Design the housing for a robot's upright hollow shaft and its gear pair. Datum: shaft axis and the top of the mounting plate; z is up, x points away from the pinion.

- Plate: 130 mm hole on the axis, 28 mm deep.
- Shaft bearings: two 40 x 62 x 12 angular-contact, back to back, at z -12 to 0 and 54 to 66. The lower outer ring slips in; the upper is pressed.
- Wheel: 132 mm over the teeth, z 78 to 94; its 56 mm hub reaches down to z 66.
- Pinion: 124 mm over the teeth, same height, at x -124.
- Lid: sits at z 100, located by two 5 mm pins at (-113, -76) and (51, 74).
- Four M8 screws pass from lid to plate at x -124 and 65, y ±71.
- Three M6 x 8 button-head screws plug holes through the front wall, at y -32, z 58 and at y -58 and 8, z 34.
- Load when the robot's arms run away and the telescope under the shaft hits an end stop: 12 kN up the shaft, or 12 kN down at up to 36° off it, from a joint at z -131.
- Wiped down daily; 40 a year.

Both bearing seats must share one axis, and 40 a year doesn't pay for a casting pattern, so the housing is milled from a 6061 block and anodised black.

A 78 mm boss holds the upper bearing, with 8 mm of wall round it. The bore narrows to 56 mm between the seats. Each outer ring then bears on a ledge, where 12 kN gives about 24 MPa. A pull 36° off the shaft puts about 13.4 kN sideways on the upper bearing and bends the boss by 13,400 x 52/34,200 = 20 MPa. The lower seat is inside a 129.9 mm spigot that centres the housing in the plate.

The pinion reaches past the rectangular case, so a 70 mm radius bulge surrounds it only from z 71 up. It leaves 2 mm round and under the teeth and a 6 mm wall. Corner posts carry the long screws, so the lid clamps straight down to the plate. The side walls are 11 mm thick, which leaves 6 mm or more beside the gear room where the outer facets are cut. The front and sides also have shallow grooves.

CAD program (CadQuery, mm):

```python
"""Gear housing."""

from math import radians, tan
import cadquery as cq

PITCH = {3: 0.5, 4: 0.7, 5: 0.8, 6: 1, 8: 1.25, 10: 1.5, 12: 1.75}
TAP_DRILL = {3: 2.5, 4: 3.3, 5: 4.2, 6: 5, 8: 6.8, 10: 8.5, 12: 10.2}
CLEARANCE = {3: 3.4, 4: 4.5, 5: 5.5, 6: 6.6, 8: 9, 10: 11, 12: 13.5}
LEAD_IN = 0.5
PUSH = 0.02  # off a pin or journal that is pushed in by hand, or on the seat of such a bearing
NIP = 0.01  # interference of a pressed bearing ring, which also gets retaining compound
SNUG = 0.02  # off the bore or seat that a dowel or key is pressed into
HOLLOW_BEARING = (40, 62, 12)  # 71908 AC, angular contact: a pair back to back takes the force of the telescope's end stops
PLATE_HOLE = 130
MODULE = 2
WHEEL_TEETH = 64
PINION_TEETH = 60
PINION_X = -MODULE * (WHEEL_TEETH + PINION_TEETH) / 2
CASE_BACK = -135
CASE_FRONT = 76
CASE_HALF = 82
CASE_HEIGHT = 100
CASE_CORNER = 6
CASE_BULGE, CASE_BULGE_Z, CASE_BULGE_FLOOR = 70, 71, 76
CASE_WALL, CASE_SIDE_WALL, CASE_FLOOR, CASE_BOSS, CASE_BOSS_TOP, CASE_BORE, CASE_GEAR_ROOM = 8, 11, 8, 78, 66, 56, 64
CASE_POST, CASE_CUTTER, CASE_SPIGOT = 11, 11, PLATE_HOLE - 0.1
CASE_SCREWS = [(x, y) for x in (CASE_BACK + CASE_POST, CASE_FRONT - CASE_POST) for y in (CASE_POST - CASE_HALF, CASE_HALF - CASE_POST)]
CASE_DOWEL, CASE_DOWELS = 5, [(-113, -76), (51, 74)]
FACET_FROM, FACET_TO, FACET_LOW, FACET_HIGH, FACET_ANGLE = -92, 30, 38, 74, 9
RIB_GROOVES, RIB_GROOVE, RIB_DEPTH, SEAM = (22, 46, 70, 90), 6, 2, 3
SIDE_GROOVES = (-95, 51)
CASE_PLUGS = [(-32, 58), (-58, 34), (8, 34)]
CASE_HOLES = (-104, 40)
CASE_HOLE_Z = 28


def on(way, origin):
    """A workplane for holes, on a face that looks along way."""
    return cq.Workplane(cq.Plane(origin=origin, xDir=(1, 0, 0), normal=way))


def tap_drill_depth(size, depth):
    return depth + 3 * PITCH[size]


CASE_SEATS = (HOLLOW_BEARING[1] + PUSH, HOLLOW_BEARING[1] - NIP)


def case_block(z, height):
    """The case without its bulge, from height z upward."""
    return (
        cq.Workplane("XY", origin=(0, 0, z))
        .moveTo((CASE_BACK + CASE_FRONT) / 2, 0)
        .rect(CASE_FRONT - CASE_BACK, 2 * CASE_HALF)
        .extrude(height)
        .edges("|Z")
        .fillet(CASE_CORNER)
    )


def case_top():
    """The case with the bulge that takes the pinion."""
    height = CASE_HEIGHT - CASE_BULGE_Z
    bulge = cq.Workplane("XY", origin=(PINION_X, 0, CASE_BULGE_Z)).circle(CASE_BULGE).extrude(height)
    return (
        case_block(CASE_BULGE_Z, height)
        .union(bulge)
        .edges("|Z")
        .filter(lambda e: abs(e.Center().x - CASE_BACK) < 0.01 and abs(e.Center().y) < CASE_BULGE)
        .fillet(5.5)
    )


def case_room():
    """The room inside, between the four posts that the screws pass through."""
    back, front, side, post = CASE_BACK + CASE_WALL, CASE_FRONT - CASE_WALL, CASE_HALF - CASE_SIDE_WALL, 2 * CASE_POST
    half = [(back, post - side), (back + post, -side), (front - post, -side), (front, post - side)]
    return (
        cq.Workplane("XY", origin=(0, 0, CASE_FLOOR))
        .polyline(half + [(x, -y) for x, y in reversed(half)])
        .close()
        .extrude(CASE_HEIGHT)
        .edges("|Z")
        .fillet(CASE_CUTTER)
    )


def facet_section(z, way, side):
    """The wedge that is cut off a long side, from height z upward (1) or downward (-1)."""
    reach = CASE_HEIGHT / 2
    return [(side * CASE_HALF, z), (side * (CASE_HALF - reach * tan(radians(FACET_ANGLE))), z + way * reach), (side * CASE_HALF, z + way * reach)]


spigot = (
    cq.Workplane("XY")
    .circle(CASE_SPIGOT / 2)
    .extrude(-HOLLOW_BEARING[2])
    .faces("<Z")
    .edges()
    .chamfer(1)
)
base = cq.Workplane("XY")
top = cq.Workplane("XY", origin=(0, 0, CASE_HEIGHT))
front = cq.Workplane("YZ", origin=(CASE_FRONT, 0, 0))

part = (
    case_block(0, CASE_BULGE_Z)
    .union(case_top())
    .union(spigot)
    .cut(case_room())
    .copyWorkplane(top)
    .pushPoints([(PINION_X, 0)])
    .hole(2 * CASE_GEAR_ROOM, CASE_HEIGHT - CASE_BULGE_FLOOR)
    .union(cq.Workplane("XY").circle(CASE_BOSS / 2).extrude(CASE_BOSS_TOP))
)

part = (
    part.copyWorkplane(on((0, 0, 1), (0, 0, CASE_BOSS_TOP)))
    .pushPoints([(0, 0)])
    .hole(CASE_BORE, CASE_BOSS_TOP + HOLLOW_BEARING[2])
)
for bore, z, way in zip(CASE_SEATS, (-HOLLOW_BEARING[2], CASE_BOSS_TOP), (-1, 1)):
    part = (
        part.copyWorkplane(on((0, 0, way), (0, 0, z)))
        .pushPoints([(0, 0)])
        .cskHole(bore, bore + 2 * LEAD_IN, 90, HOLLOW_BEARING[2])
    )

part = (
    part.copyWorkplane(top)
    .pushPoints(CASE_SCREWS)
    .hole(CLEARANCE[8], CASE_HEIGHT)
    .copyWorkplane(top)
    .pushPoints(CASE_DOWELS)
    .cskHole(CASE_DOWEL - SNUG, CASE_DOWEL - SNUG + 2 * LEAD_IN, 90, 8)
)

for side in (1, -1):
    for z, way in ((FACET_HIGH, 1), (FACET_LOW, -1)):
        part = part.cut(
            cq.Workplane("YZ", origin=(FACET_FROM, 0, 0))
            .polyline(facet_section(z, way, side))
            .close()
            .extrude(FACET_TO - FACET_FROM)
        )
    part = (
        part.copyWorkplane(on((0, side, 0), (0, side * CASE_HALF, CASE_HOLE_Z)))
        .pushPoints([(x, 0) for x in CASE_HOLES])
        .cboreHole(TAP_DRILL[5], 5, 6, tap_drill_depth(5, 6))
        .copyWorkplane(base)
        .pushPoints([(x, side * CASE_HALF) for x in SIDE_GROOVES])
        .rect(SEAM, 2 * RIB_DEPTH)
        .cutBlind(CASE_HEIGHT)
    )

part = (
    part.copyWorkplane(front)
    .pushPoints([(0, z) for z in RIB_GROOVES])
    .rect(2 * CASE_HALF, RIB_GROOVE)
    .cutBlind(-RIB_DEPTH)
    .copyWorkplane(base)
    .pushPoints([(CASE_FRONT, 0)])
    .rect(2 * RIB_DEPTH, SEAM)
    .cutBlind(CASE_HEIGHT)
    .copyWorkplane(front)
    .pushPoints(CASE_PLUGS)
    .hole(6, 2 * CASE_POST)
)

result = part
```
